- Turns a door handle's 60° into the stroke of two latch rods: each moves 16 mm, one up and one down, with 40 N.
- Datum: spindle axis, and the near face of the rods; depths run away from the cam, mm.
- Spindle: 8 square, with an M4 screw and a 12 mm washer at its end. They clamp the cam against a sleeve round the spindle, 16 outside, which comes through between the rods and ends 0.8 proud of their near face (depth -0.8).
- Rods: 4 thick, each with a level cross slot for a 4 mm pin.
- Rail: from depth 4 to 6. Seen from the cam, it has an arc slot to the left of the axis, between radii 32.2 and 38.2, whose ends meet a flat 12 wide at 30° above and below level. The cam must stop there. To the right, a flange of the rail stands beside the cam, 24 from the axis.
- At the lower stop the spindle's flats stand level and upright.
- Someone will force the handle: 21 N·m against either stop.
- Dry, inside a door. 1,500 a year.

The stroke fixes the crank: 16 = 2 × R × sin 30°, so the two pins sit 16 mm either side of the axis. Both press into 4 mm holes, reamed to H7 after the laser, whose own cut is too coarse to grip them.

The cam is 4 mm S355 steel, laser-cut, zinc-plated, with a single bend. That bend makes the stop: a lug 12 mm wide at radius 35 mm, which reaches past the rods and through the rail's slot. The spindle thus meets its stop directly, and a forced handle never loads the pins or rods.

At 21 N·m the lug takes 21 / 0.035 = 600 N. Where the plate narrows to 12 mm, 22 mm from the axis, bending gives 600 × 13 / 96 mm³ = 81 MPa. Twist adds about 90 MPa of shear, which S355 still bears.

The square hole is 8.2 mm and turned 30° to the line of the pins, which puts the spindle's flats level at the lower stop. A 22 mm round hub keeps metal round its corners.

CAD program (build123d, mm):

```python
"""Cam. z runs as the depths do, but from the plate's back: the rods' near face is at z = 4.8. x runs along the line of the pins, toward the lug."""

from build123d import *

HANDLE_TURN = 60
CRANK = 16
SQUARE = 8
PIN = 4
CAM_T = 4
CAM_W = 12
LUG_R = 35
LUG_H = 20
CAM_PINS = [Pos(s * CRANK, 0) for s in (-1, 1)]  # on the cam
ON = (Align.CENTER, Align.CENTER, Align.MIN)
CUT = Mode.SUBTRACT


def disc(d, z0, z1, mode=Mode.ADD):
    with Locations((0, 0, z0)):
        Cylinder(d / 2, z1 - z0, align=ON, mode=mode)


def block(w, h, z0, z1, mode=Mode.ADD):
    with Locations((0, 0, z0)):
        Box(w, h, z1 - z0, align=ON, mode=mode)


with BuildPart() as part:
    with BuildSketch(Plane.XZ):  # the stop lug
        with Locations((0, LUG_H)):
            RectangleRounded(2 * LUG_R + CAM_T, 2 * LUG_H, 2 * CAM_T)
            RectangleRounded(2 * LUG_R - CAM_T, 2 * (LUG_H - CAM_T), CAM_T, mode=CUT)
        Rectangle(2 * LUG_R, LUG_H, align=Align.MIN, mode=Mode.INTERSECT)
    extrude(amount=CAM_W / 2, both=True)
    with BuildSketch():
        Circle(11)
        RectangleRounded(2 * CRANK + CAM_W, CAM_W + 4, 1)
    extrude(amount=CAM_T)
    with Locations(Rot(0, 0, HANDLE_TURN / 2)):
        block(SQUARE + 0.2, SQUARE + 0.2, 0, CAM_T, CUT)
    with Locations(CAM_PINS):
        disc(PIN, 0, CAM_T, CUT)

result = part.part
```
